This part keeps marking dust out of a linear stage while the carriage runs past it. Datum: middle of the stage's length and width, on its underside; x is the travel.
1. It rests on two end plates, from x = ±203.5 to ±216, on seats at z = 51.5 that are 128.6 mm wide between raised ears. M3 threads are at x = ±209.75, y = ±45.
2. The carriage, 165 mm long, moves ±100 mm. It leaves a passage from z = 50 to 56 over the top. Down each side the passage runs from y = 64.5 to 70 and ends at z = 33.2.
3. Fixed dust strips stand at y = ±58 to ±59, up to z = 37.5, and must be overlapped.
4. A wiping hand pushes with 20 N, and nothing may then touch the carriage.
5. Fifty are needed a year.

The passage is the same all along, so the part is a channel of constant section: extruded 6063-T6, 2.5 mm thick, sawn to 432 mm and anodised.

Its top lies from z = 51.5 to 54, 1.5 mm above the carriage's deck and 2 mm below the roof of the passage. The skirts, 137 mm over the outside, drop to z = 34. That overlaps the dust strips by 3.5 mm and clears the passage's floor by 0.8 mm.

The skirts also carry the push. A flat strip would bend 20 × 407³/(48 × 69000 × 178) = 2.3 mm and rub. With skirts it bends under 0.2 mm; pushed at one edge it also twists, and that skirt sinks about 0.45 mm.

At each end the corners are notched, leaving a tongue 127 mm wide between the end plate's ears. The skirts stop 0.8 mm short of the plate. The notches keep a 2.5 mm cutter radius. Two 3.4 mm holes an end take the screws.

The model, in build123d:

```python
"""Cover."""

import math
from dataclasses import dataclass
from build123d import *

CLEARANCE = {2: 2.4, 2.5: 2.9, 3: 3.4, 4: 4.5, 5: 5.5, 6: 6.6}
SEAT = {2.5: 5, 3: 6, 4: 8, 5: 9.5, 6: 11}  # counterbores for ISO 4762 heads
SUNK_HEAD = 2.24  # ISO 10642: head over shank
POINT = 0.5 / math.tan(math.radians(59))  # height of a drill's point over its diameter
UP = (0, 0, 1)
DOWN = (0, 0, -1)
BOTH = (-1, 1)


@dataclass(frozen=True)
class Holes:
    """Like holes that enter a face at spots and run along way."""

    spots: list
    way: tuple
    drill: float
    depth: float
    through: bool = False
    tap: float = 0
    pitch: float = 0
    ream: float = 0
    finished: float = 0  # depth of the thread or of the reamed part
    seat: tuple = ()  # counterbore: diameter, depth
    sink: float = 0  # diameter of a 90 degree countersink


def clear(m, spots, way, length, seat=0, sunk=False):
    return Holes(spots, way, CLEARANCE[m], length, True, seat=(SEAT[m], seat) if seat else (), sink=SUNK_HEAD * m * sunk)


def at_height(spots, z):
    return [(x, y, z) for x, y in spots]


def corners(x, y):
    return [(i * x, j * y) for i in BOTH for j in BOTH]


def facing(spot, way):
    """The place at spot whose z axis looks along way."""
    return Plane(spot, z_dir=way).location


def block(x0, x1, y0, y1, z0, z1, radius=0, mode=Mode.ADD):
    with BuildSketch(Plane.XY.offset(z0), mode=Mode.PRIVATE) as plan:
        with Locations(((x0 + x1) / 2, (y0 + y1) / 2)):
            if radius:
                RectangleRounded(abs(x1 - x0), abs(y1 - y0), radius)
            else:
                Rectangle(abs(x1 - x0), abs(y1 - y0))
    extrude(plan.sketch, amount=z1 - z0, dir=UP, mode=mode)


def prism(plane, points, length, mode=Mode.ADD):
    """A polygon on plane, extruded along its normal. A corner (x, y, r) is rounded."""
    with BuildSketch(plane, mode=Mode.PRIVATE) as section:
        Polygon(*[p[:2] for p in points], align=None)
        for x, y, radius in (p for p in points if len(p) == 3):
            fillet(section.vertices().sort_by_distance((x, y, 0))[0], radius)
    extrude(section.sketch, amount=length, dir=plane.z_dir, mode=mode)


def turned(points, mode=Mode.ADD):
    """A half section (radius, z) revolved about z."""
    with BuildSketch(Plane.XZ, mode=Mode.PRIVATE) as section:
        Polygon(*points, align=None)
    return revolve(section.sketch, Axis.Z, mode=mode)


def drill(*table):
    for h in table:
        r = (h.tap or h.ream or h.drill) / 2
        side = [(r, 0)]
        if h.seat:
            side = [(h.seat[0] / 2, 0), (h.seat[0] / 2, h.seat[1]), (r, h.seat[1])]
        if h.sink:
            side = [(h.sink / 2, 0), (r, h.sink / 2 - r)]
        if h.through:
            side += [(r, h.depth), (0, h.depth)]
        else:
            side += [(r, h.finished), (h.drill / 2, h.finished)] if h.finished else []
            side += [(h.drill / 2, h.depth), (0, h.depth + POINT * h.drill)]
        with BuildPart(mode=Mode.PRIVATE) as hole:
            turned([(0, 0), *side])
        with Locations(*[facing(spot, h.way) for spot in h.spots]):
            add(hole.part, mode=Mode.SUBTRACT)


def mirrored(half):
    """A section that is symmetric about its second axis, from its right half."""
    return [*half, *[(-p[0], *p[1:]) for p in reversed(half)]]


STAGE_L = 432
END_T = 12.5
BASE_L = STAGE_L - 2 * END_T
COVER_W, COVER_TOP, COVER_T, SKIRT, COVER_SCREW_Y = 137, 54, 2.5, 34, 45
COVER_TONGUE, COVER_NOTCH_R, COVER_GAP = 127, 2.5, 0.8  # the notches keep a cutter's radius
COVER_SECTION = [*mirrored([(COVER_W / 2 - COVER_T, SKIRT), (COVER_W / 2 - COVER_T, COVER_TOP - COVER_T, 0.4)]), *mirrored([(-COVER_W / 2, SKIRT), (-COVER_W / 2, COVER_TOP, 0.8)])]
COVER_HOLES = clear(3, at_height(corners((STAGE_L - END_T) / 2, COVER_SCREW_Y), COVER_TOP), DOWN, COVER_T)

with BuildPart() as cover:
    prism(Plane.YZ.offset(-STAGE_L / 2), COVER_SECTION, STAGE_L)
    for x, y in corners(BASE_L / 2 - COVER_GAP, COVER_TONGUE / 2):
        block(x, 2 * x, y, 2 * y, SKIRT, COVER_TOP, COVER_NOTCH_R, Mode.SUBTRACT)
    drill(COVER_HOLES)

result = cover.part
```
